One end of a moving bridge runs on a size 20 profile rail, 560 mm long and 20 mm wide, with ten M5 screws at 60 mm pitch. The part wanted holds that rail with its underside 220 mm above a 10 mm base plate, and stands on M8 screws that come up through the plate on the rail's centre line, at 0, ±248 and ±289.5 mm from the rail's middle. The guide block brings up to 100 N straight down anywhere along the rail; the air is that of a clean workshop, and 12 are made a year.

This is a straight, stiff wall under a rail, with a light load.

I cut it from 24 mm 6061 tooling plate, which leaves 2 mm beside the rail on each side. The top and the foot are drilled with the plate on edge.

Two windows, 192 x 160 with R10 corners, leave legs of 64, 48 and 64 mm and take out 4 kg, half the weight. The beam over them is 45 mm high. Under 100 N at the middle of a window it bends 100 x 192³ / (48 x 69 000 x 182 000) = 0.001 mm, so the windows cost nothing in accuracy.

The outer base screws lie beyond the rail's ends. Toes 19 mm long and 15 mm high reach them, with R4 at the root. An M8 x 25 through the 10 mm base just fills a toe's thread. The three inner screws go into blind threads under the legs. The finish is anodised.

The part in OpenSCAD (millimetres):

```openscad
// Passive frame. The rail runs along y with its middle at y = 114, and z counts from the top of the base plate.

$fn = 96;
eps = 0.01;

// Metric threads: [size, pitch, core]
M5 = [5, 0.8, 4.2];
M8 = [8, 1.25, 6.8];

base_t = 10;
passive_t = 24;
passive_h = 220;
passive_y0 = -166;
passive_y1 = 394;
toe_l = 19;
toe_h = 15;
passive_windows = [[-102, 90], [138, 330]];
passive_window_top = 175;
rail_pitch = 60;
rail_h = 17.5;
rail_sunk = 8.5;
rail_count = 10;

passive_middle = (passive_y0 + passive_y1) / 2;
passive_screw_l = 25;
passive_screw_pitch = 248;
rail_screw_l = 20;

function row(middle, pitch, count) =
    [for (k = [0 : count - 1]) middle + pitch * (k - (count - 1) / 2)];

// The screws pass `grip` before their thread, and their heads lie `sunk` under the outer face.
function thread_depth(m, length, grip, sunk = 0) =
    ceil(2 * (length + sunk - grip + 1.5 * m[1])) / 2;

module span(u0, u1, v0, v1, r) {
    offset(r = r) offset(delta = -r)
        translate([u0, v0]) square([u1 - u0, v1 - v0]);
}

// A blind thread along -z, with the tap drill's run-out and point under it.
module thread(m, depth) {
    core = m[2] / 2;
    floor_z = depth + 2 * m[1];
    rotate_extrude()
        polygon([
            [0, eps],
            [0, -floor_z - 0.36 * core],
            [core, -floor_z],
            [core, -depth],
            [m[0] / 2, -depth],
            [m[0] / 2, eps]
        ]);
}

// The outline of an upright plate with a toe at each end. The root radius is `r`.
module footed(y0, y1, top, toe, r) {
    offset(r = -r) offset(delta = r) {
        translate([y0 - toe, 0]) square([y1 - y0 + 2 * toe, toe_h]);
        translate([y0, 0]) square([y1 - y0, top]);
    }
}

difference() {
    rotate([90, 0, 90])
        linear_extrude(height = passive_t, center = true)
            difference() {
                footed(passive_y0, passive_y1, passive_h, toe_l, 4);
                for (w = passive_windows)
                    span(w[0], w[1], toe_h, passive_window_top, 10);
            }

    // toe screws
    for (y = [passive_y0 - toe_l / 2, passive_y1 + toe_l / 2])
        translate([0, y, -eps])
            cylinder(d = M8[0], h = toe_h + 2 * eps);

    // passive screws
    for (y = row(passive_middle, passive_screw_pitch, 3))
        translate([0, y, 0]) rotate([180, 0, 0])
            thread(M8, thread_depth(M8, passive_screw_l, base_t));

    // passive rail screws
    for (y = row(passive_middle, rail_pitch, rail_count))
        translate([0, y, passive_h])
            thread(M5, thread_depth(M5, rail_screw_l, rail_h, rail_sunk));
}
```
